At the front of a server, a drive cage stands between two side walls. Design the wall; each server has one on each side, so 4,000 a year. Right side, in mm: x from the centreline, z from the floor's underside, y back from the front face.

- Two drive shelves weld to its inner face at x = 69.2. Their sides cover z = 4.5 to 16.5 and 70.5 to 82.5, from y = 1.5 to 131.
- Floor top z = 1; cover underside z = 86.5.
- A partition's foot, its underside at z = 2, lies over the wall's footing from x = 80. Rivets pass up through floor, wall and foot at x = 86, y = 92 and 124.
- A cross frame welds to the outer face at y = 66.
- The front grille has a tab whose back lies at y = 10, held by an M3 screw at x = 82.5, z = 43.5. A pull on the grille's handle presses the tab back with up to 80 N.
- Free width: up to x = 92, where the cross frame's own flanges begin.
- Bezel and grille have folds along the floor and under the cover, which reach back to y = 15. The drives' backplane stands across the wall's rear end, with its face at y = 133.

Everything the wall meets on one side has a twin on the other, so I make it symmetrical about z = 43.5. Rolled half a turn about the lengthwise axis, one piece then serves left and right.

It is a channel of 1 mm galvanised steel, punched and folded, with its web against the shelves and its flanges outward at z = 1 to 2 and 85 to 86. The lower flange fills the gap between floor and partition foot, so one rivet joins all three. The rivet holes go through both flanges, since either may end up at the bottom.

A third flange at the front backs the grille's tab and takes its push. The sheet alone would give the screw only two turns of thread, so a drawn collar makes it 2 mm long. This flange is 78 mm high. The long flanges stop 6 mm behind its face, so that the bends don't run into each other. That also leaves 1 mm to the folds of bezel and grille.

The model, in CadQuery:

```python
"""Drive wall. Here y runs forward from the server's rear, and the front face is at y = DEPTH."""

import cadquery as cq

DEPTH = 800
T = 1  # sheet, and inside bend radius
BEND = 2 * T
LAP = 12  # the front flange's leg, back along the web
M3 = 3
COLLAR_H = 1
RIVET_D = 3
FRONT_Z = 43.5  # middle of the front
RECESS = 9
TAB_X = 90
GRILLE_SCREW = (82.5, FRONT_Z)  # x, z
BAY_PITCH = 17.3
BAY_END = 667
BAY_X = 4 * BAY_PITCH  # the sides of the shelves guide the outer trays
TRAY_X = 93.5
DRIVE_FLOOR_RIVETS = [(86, y) for y in (676, 708)]

face = DEPTH - RECESS - T
top = 2 * FRONT_Z - T

# The wall, with a flange along its top and its bottom
length = face - 3 * BEND - BAY_END
width = TRAY_X - 3 - BAY_X
inside = (
    cq.Workplane("XY", origin=(BAY_X + T, BAY_END, 2 * T))
    .box(width - T, length, top - 3 * T, centered=False)
    .edges("|Y and <X")
    .fillet(T)
)
rivet_holes = (
    cq.Workplane("XY")
    .pushPoints(DRIVE_FLOOR_RIVETS)
    .circle((RIVET_D + 0.1) / 2)
    .extrude(top)
)
wall = (
    cq.Workplane("XY", origin=(BAY_X, BAY_END, T))
    .box(width, length, top - T, centered=False)
    .edges("|Y and <X")
    .fillet(2 * T)
    .cut(inside)
    .cut(rivet_holes)
)

# The tab at the front
tab_width = TAB_X - 1.5 - BAY_X
tab_z = FRONT_Z - 78 / 2
tab_inside = (
    cq.Workplane("XY", origin=(BAY_X + T, face - LAP, tab_z))
    .box(tab_width - T, LAP - T, 78, centered=False)
    .edges("|Z and <X and >Y")
    .fillet(T)
)
tab = (
    cq.Workplane("XY", origin=(BAY_X, face - LAP, tab_z))
    .box(tab_width, LAP, 78, centered=False)
    .edges("|Z and <X and >Y")
    .fillet(2 * T)
    .cut(tab_inside)
)

# A drawn collar, tapped M3
collar = (
    cq.Workplane("XZ", origin=(0, face - T, 0))
    .moveTo(*GRILLE_SCREW)
    .circle((M3 + T) / 2)
    .extrude(COLLAR_H)
)
thread = (
    cq.Workplane("XZ", origin=(0, face, 0))
    .moveTo(*GRILLE_SCREW)
    .circle(M3 / 2)
    .extrude(T + COLLAR_H)
)

result = wall.union(tab).union(collar).cut(thread)
```
